An air cylinder swings a gripper jaw through this arm, 44° open and shut, for every sack. Each robot has two; that makes 600 a year.

Datum is the jaw's shaft, x away from the sack, y up. The shaft is 25 mm with a key 8 mm wide on the +x side, and a shoulder that the arm sits against. The key bears on 3 x 11 mm in the arm. At (0, 74) the cylinder pushes along x with up to 1.2 kN, on a shoulder screw with an M12 thread. At (64, -115) the end of a bar, 20 x 30 mm, butts against the arm; it has two M6 threads 8 mm above and below that point. The bar brings up to 650 N of side load from the sack. Below y = -90 keep out of x less than 54, where a pad and the sack are.

One plate joins shaft, cylinder and bar, so the push goes straight to the bar, and only the rest of the jaw is driven through the key. It is 15.88 mm S355. The push makes 1.2 kN x 74 mm = 89 N m, or 7 kN at the key, which presses on the keyway with about 210 MPa; that is why it isn't milder steel.

The hub has a 25 mm radius. From it the lower limb runs outward first and then down, with its inner edge at x = 55, 1 mm behind the pad's plane. It is about 26 mm wide there, and 650 N bends it with some 20 MPa. The lever above ends in a 16 mm radius round the M12 thread.

Two 6.6 mm holes take the bar's screws. The outline is laser-cut; the bore is reamed in a jig and the keyway broached.

The part in CadQuery (millimetres):

```python
"""Drive arm."""

import math
import cadquery as cq


def polar(radius, angle):
    return cq.Vector(radius * math.cos(math.radians(angle)), radius * math.sin(math.radians(angle)))


CLEAR = {3: 3.4, 4: 4.5, 5: 5.5, 6: 6.6, 8: 9, 10: 11, 12: 13.5, 16: 17.5, 20: 22}
HUB_KEY_DEPTH = {6: 2.8, 8: 3.3, 10: 3.3}
ARM_T = 15.88
LEVER = 74
JAW_SHAFT = dict(journal=25, lever_key=(8, 7, 20))  # journals and keys
PAD_BAR = (64, -115)
BAR_SCREWS = (-8, 8)
JAW_PIN = dict(thread=(12, 18))  # ISO 7379


def belt(*discs):
    """The outline of a belt laid anticlockwise round discs (x, y, radius); a negative radius makes a hollow corner."""
    discs = [(cq.Vector(x, y), r) for x, y, r in discs]
    runs = []
    for (a, ra), (b, rb) in zip(discs, discs[1:] + discs[:1]):
        normal = math.degrees(math.atan2((b - a).y, (b - a).x) - math.acos((ra - rb) / (b - a).Length))
        runs.append((a + polar(ra, normal), b + polar(rb, normal), normal))
    start = runs[-1][1]
    outline = cq.Workplane("XY").moveTo(start.x, start.y)
    for (centre, r), before, after in zip(discs, runs[-1:] + runs, runs):
        sweep = (after[2] - before[2]) % 360 - (360 if r < 0 else 0)
        middle = centre + polar(r, before[2] + sweep / 2)
        outline = outline.threePointArc(middle.toTuple()[:2], after[0].toTuple()[:2]).lineTo(after[1].x, after[1].y)
    return outline.close()


def hub_keyway(bore, key):
    """Width and reach from the axis of a hub's keyway, DIN 6885."""
    return key[0], bore / 2 + HUB_KEY_DEPTH[key[0]]


PAD_ARM_LOWER = [(PAD_BAR[0] - 39, -72, -30), (PAD_BAR[0] + 2, PAD_BAR[1] - 8, 11), (PAD_BAR[0] - 12, -58, 30)]
bore = JAW_SHAFT["journal"]
key = JAW_SHAFT["lever_key"]
width, reach = hub_keyway(bore, key)

arm = (
    belt((0, 0, 25), *PAD_ARM_LOWER, (50, 18, -25), (0, LEVER, 16))
    .extrude(ARM_T)
    .faces(">Z")
    .workplane(origin=(0, 0, ARM_T))
    .hole(bore)
    .pushPoints([(PAD_BAR[0], PAD_BAR[1] + y) for y in BAR_SCREWS])
    .hole(CLEAR[6])
    .pushPoints([(0, LEVER)])
    .hole(JAW_PIN["thread"][0])
    .pushPoints([(reach / 2, 0)])
    .rect(reach, width)
    .cutThruAll()
)

result = arm
```
